An emergency-stop box made of 2 mm sheet stands out from the side of a robot's column. The face towards the lifting deck is open, and wires and live contacts lie behind it. Close it. 400 a year.

From the robot's centre on the floor: x away from the column, y across, z up.

- Column's sheet: face at x = 117.5.
- Box's foot: inner side at x = 119, so a 1.5 mm gap lies between foot and column.
- Screws pass from inside the column into the foot at y = 409, z = 1,020 and 1,130.
- Leads pass through a 14 mm hole at y = 391, z = 1,080.
- Box outline, outside, in x and z: (119, 871), (172, 1,027), (172, 1,145), (119, 1,188).
- Box's open edge: y = 372. A tab inside, at y = 373.5, has an M5 thread at x = 159, z = 1,134.
- The electrician opens the box after taking it off the column.

The gap under the box's foot is just right for a flange, so the screws that hold the box can hold its back as well. I use 1.5 mm 5052, cut by laser, bent once and powder coated.

The visible panel lies at y = 372 to 373.5, flush with the box's edge and resting on the tab. It follows the box's outline inside the 2 mm walls: 0.5 mm free at the outer wall, and 0.7 to 1.3 mm along the slopes. That hides a bend's error without leaving a gap for a finger.

The flange runs 46 mm deep along the column. It has two 5.5 mm holes for the box's screws and the 14 mm hole for the leads, so a grommet can line column and flange together. It is shorter than the panel at both ends.

One more screw, into the tab, pins the free edge, which would otherwise rattle as the robot drives.

The model, in FreeCAD:

```python
"""Right pod back."""

import math
import FreeCAD as App
import Part
from FreeCAD import Vector

X = Vector(1, 0, 0)
Y = Vector(0, 1, 0)
CLEAR = {3: 3.4, 4: 4.5, 5: 5.5, 6: 6.6, 8: 9, 10: 11}  # ISO 273, medium
COVER_T = 2
COLUMN_T = 1.5
COLUMN_X = 117.5
POD_X, POD_Y, POD_Z = 172, (372, 420), (871, 1027, 1145, 1188)
POD_SCREW_Y, POD_SCREW_Z, POD_WAY = 409, (1020, 1130), (391, 1080)
POD_BACK_SCREW = (159, 1134)  # into a tab of the pod


def on_y(y, points):
    return [Vector(x, y, z) for x, z in points]


def holes(points, way, d, depth):
    """Round holes that reach depth to each side of their points."""
    return [Part.makeCylinder(d / 2, 2 * depth, p - way * depth, way) for p in points]


x, y = POD_X - COVER_T - 0.5, POD_Y[0]
radius = 2  # inside the bend
outer = radius + COLUMN_T
bend_x, bend_y = COLUMN_X + outer, y + outer  # axis of the bend

# Back panel, from the bend outward; its sloping edges aim at the sharp corners
low, high = POD_Z[0] + 4, POD_Z[3] - 3
right_low, right_high = POD_Z[1] + 1, POD_Z[2] - 2
part_way = outer / (x - COLUMN_X)
corners = on_y(y, [
    (bend_x, low + (right_low - low) * part_way),
    (x, right_low),
    (x, right_high),
    (bend_x, high + (right_high - high) * part_way),
])
panel = Part.Face(Part.makePolygon(corners + corners[:1])).extrude(Y * COLUMN_T)

# Bend and side flange
z, top, end = POD_Z[0] + 24, POD_Z[3] - 10, y + 46
c = math.cos(math.radians(45))
p1 = Vector(bend_x, y, z)
p2 = Vector(COLUMN_X, bend_y, z)
p3 = Vector(COLUMN_X, end, z)
p4 = Vector(COLUMN_X + COLUMN_T, end, z)
p5 = Vector(COLUMN_X + COLUMN_T, bend_y, z)
p6 = Vector(bend_x, y + COLUMN_T, z)
profile = Part.Wire([
    Part.Arc(p1, Vector(bend_x - outer * c, bend_y - outer * c, z), p2).toShape(),
    Part.LineSegment(p2, p3).toShape(),
    Part.LineSegment(p3, p4).toShape(),
    Part.LineSegment(p4, p5).toShape(),
    Part.Arc(p5, Vector(bend_x - radius * c, bend_y - radius * c, z), p6).toShape(),
    Part.LineSegment(p6, p1).toShape(),
])
flange = Part.Face(profile).extrude(Vector(0, 0, top - z))

back = panel.fuse(flange).removeSplitter()
back = back.cut(
    holes([Vector(COLUMN_X, POD_SCREW_Y, z) for z in POD_SCREW_Z], X, CLEAR[5], 2)
    + holes([Vector(COLUMN_X, *POD_WAY)], X, 14, 2)
    + holes(on_y(y, [POD_BACK_SCREW]), Y, CLEAR[5], 2)
)

result = back
Part.show(result)
```
